A plastic cap closes the rear of each wrist joint of a robot arm and needs a splash-tight seal that stays in place when the cap comes off for service. The housing's rim is a round wall, 90 mm outside and 83 mm inside, cut off at 20° to square; metal posts stop the cap 1.35 mm above it, and only three small screws hold the cap down. We need 4,500 a year, for 0 to 50 °C.

Three screws and a thin cap cannot press hard on a solid rubber seal, so it must be soft. Closed-cell EPDM foam takes up unevenness under a light push and does not soak up water. At 2 mm thick it is squeezed by a third in the 1.35 mm gap.

A round wall cut at 20° shows an ellipse. The gasket is therefore 95.8 x 90 mm outside and 88.3 x 83 mm inside, and covers the whole rim without hanging into the housing.

Its adhesive back keeps it on the rim when the cap is lifted. The shape is flat, so a steel-rule die cuts it from sheet, and no mould is needed.

The part in OpenSCAD (millimetres):

```openscad
// Small cap gasket.

$fn = 180;

WALL = 3.5;
RIM_SLOPE = 20;
GASKET = 2;

r = 45;

stretch = 1 / cos(RIM_SLOPE);

linear_extrude(GASKET)
    scale([stretch, 1])
        difference() {
            circle(r);
            circle(r - WALL);
        }
```
